In a small mecanum wheel, each roller needs a hard centre that spins dry on a fixed steel pin, 1.6 mm thick, under as much as 15 N. Measured both ways from the pin's middle, the hub's plastic shoulders stand at 9.8 mm and take the roller's end thrust; a soft tread, 9 mm in diameter in the middle, 7 mm at its ends and reaching 9.3 mm each way, has to stay fixed on this part and should not rub on the shoulders. The wheel runs on dusty classroom floors, and 180,000 pieces are wanted every year.

PA6 runs on a steel pin without grease, and at 180,000 a year the part is injection moulded.

It is 19.2 mm long. That leaves 0.2 mm to each shoulder and lets the core stand 0.3 mm out of the tread at both ends, so hard plastic takes the thrust and the soft tread does not rub.

Outside, it swells from 4.8 mm at the ends to 5.2 mm in the middle. The belly keys the tread against sliding along, gives both mould halves their draft, and leaves 1.9 mm of soft material at the crown.

The bore is 1.8 mm in the middle, 0.2 mm over the pin, and widens slightly toward both ends so that two core pins can draw out. The roller therefore bears mostly on its middle, where wear has to be tested. Both mouths are chamfered 0.3 mm for threading onto the pin.

CAD program (build123d, mm):

```python
"""Roller core."""

from math import radians, tan
from build123d import *

ON_BASE = (Align.CENTER, Align.CENTER, Align.MIN)
DRAFT = 1
LEAD_IN = 0.3
CORE_L, CORE_D, CORE_END_D, CORE_BORE = 19.2, 5.2, 4.8, 1.8


def core_body():
    """Thickest in the middle, which keys the tread and gives both mould halves their draft."""
    with BuildPart() as body:
        with BuildSketch(Plane.XZ):
            Polygon((0, -CORE_L / 2), (CORE_END_D / 2, -CORE_L / 2), (CORE_D / 2, 0), (CORE_END_D / 2, CORE_L / 2), (0, CORE_L / 2), align=None)
        revolve(axis=Axis.Z)
    return body.part


body = core_body()
with BuildPart() as core:
    add(body)
    for end in (0, 180):
        with Locations(Rot(end, 0, 0)):
            Cone(CORE_BORE / 2, CORE_BORE / 2 + CORE_L / 2 * tan(radians(DRAFT / 2)) + 0.005, CORE_L / 2, align=ON_BASE, mode=Mode.SUBTRACT)
    mouths = [e for e in core.edges().filter_by(GeomType.CIRCLE) if e.radius < CORE_BORE and abs(e.center().Z) > 1]
    chamfer(mouths, LEAD_IN)

result = core.part
```
